This part is the upright axle on which a wheelchair arm support swivels, 90 degrees each way. Heights are from the top of the block that it stands on.
- Block: pilot bore 16 mm, 4.5 deep, over a 12 mm way for leads; four M4 threads on a 30 mm circle.
- Two bearings 20 x 42 x 12, from 15 to 27 and from 75 to 87. A loose collar fills the space between their inner rings.
- A shaft nut M20 x 1, 9.6 high, clamps that stack from above.
- An 8 mm radial pin through the collar, at height 51, must lock it to this part.
- Leads with their plugs pass through the middle and twist with the swivel. Their guide tube ends at 97.6.
- Bending at the lower bearing 50 N m; torque through the pin 24 N m.
- Indoor use with occasional splashes; 100 a year.

Leads through the middle make it a tube, and splashes make it stainless. I turn both bearing seats in one chucking, so that they are in line.

A 4 mm flange carries the screws. Its 37 mm diameter just holds 7 mm heads on the 30 mm circle, and a 15.96 mm spigot centres it. Above it a 22.6 mm shoulder carries the lower inner ring at height 15. From there one 20 mm diameter runs through both bearings and the collar to the thread. It ends at 86, where the undercut below the thread starts, 1 mm under the top of the upper bearing. Each bearing may be up to 0.12 mm narrower than 12, so a diameter that ended flush at 87 could stand 0.24 mm above the ring, and the nut could then jam on it before it clamps the stack. Ending at 86, it stays 0.76 mm below the ring's top even with the two narrowest bearings.

The bore is 12 mm at the bottom, like the block's. Over the top 75 mm it is 14, which gives the leads room to twist. Beside the lower bearing the section is then 20 over 14 mm, and 50 N m gives 84 MPa, well under yield. The pin's hole goes through one wall only. If the nut's clamping isn't counted, 24 N m puts 2.8 kN on 8 x 3 mm of that wall: 118 MPa.

The model, in OpenSCAD:

```openscad
// Spindle.

$fn = 96;

HUB_Z = 380;
BLOCK_TOP = 102;
FLANGE_D = 37;
FLANGE_T = 4;
FLANGE_PCD = 30;
SPINDLE_D = 20;  // ISO 6004 bearings
SPINDLE_BORE = 12;
SPINDLE_MOUTH = [14, 75];  // the bore is wider for so far from the top
// outer faces of the two bearings, from the arm's shoulder axis, which lies 278 above the block
SWIVEL_LOW = -263;
SWIVEL_HIGH = -191;
SWIVEL_PIN_D = 8;
CLEAR_M4 = 4.5;

low = HUB_Z + SWIVEL_LOW - BLOCK_TOP;
high = HUB_Z + SWIVEL_HIGH - BLOCK_TOP;
r = SPINDLE_D / 2;
eps = 0.01;

// A hole down from the origin; sink: diameter of a 90 degree countersink.
module hole(d, depth, sink = 0) {
    translate([0, 0, -depth])
        cylinder(d = d, h = depth + eps);
    if (sink > 0)
        translate([0, 0, -(sink - d) / 2])
            cylinder(r1 = d / 2, r2 = sink / 2 + eps, h = (sink - d) / 2 + eps);
}

module body() {
    rotate_extrude()
        polygon([
            [SPINDLE_BORE / 2, -4],
            [7.6, -4],
            [7.98, -3.6],
            [7.98, 0],
            [FLANGE_D / 2, 0],
            [FLANGE_D / 2, FLANGE_T - 0.5],
            [FLANGE_D / 2 - 0.5, FLANGE_T],
            [11.3, FLANGE_T],
            [11.3, low],
            [r, low],
            // M20 x 1 at the top; its undercut starts inside the upper bearing, so that the nut meets the ring first
            [r, high - 1],
            [r - 0.7, high - 1],
            [r - 0.7, high + 1.6],
            [r, high + 1.6],
            [r, high + 9.4],
            [r - 0.6, high + 10],
            [SPINDLE_BORE / 2, high + 10]
        ]);
}

difference() {
    body();

    translate([0, 0, high + 10])
        hole(SPINDLE_MOUTH[0], SPINDLE_MOUTH[1], sink = SPINDLE_MOUTH[0] + 1);

    // swivel pin, through one wall
    translate([-r, 0, (low + high) / 2])
        rotate([0, -90, 0])
            hole(SWIVEL_PIN_D + 0.2, r);

    // flange screws
    for (a = [45 : 90 : 315])
        rotate([0, 0, a])
            translate([FLANGE_PCD / 2, 0, FLANGE_T])
                hole(CLEAR_M4, FLANGE_T + eps);
}
```
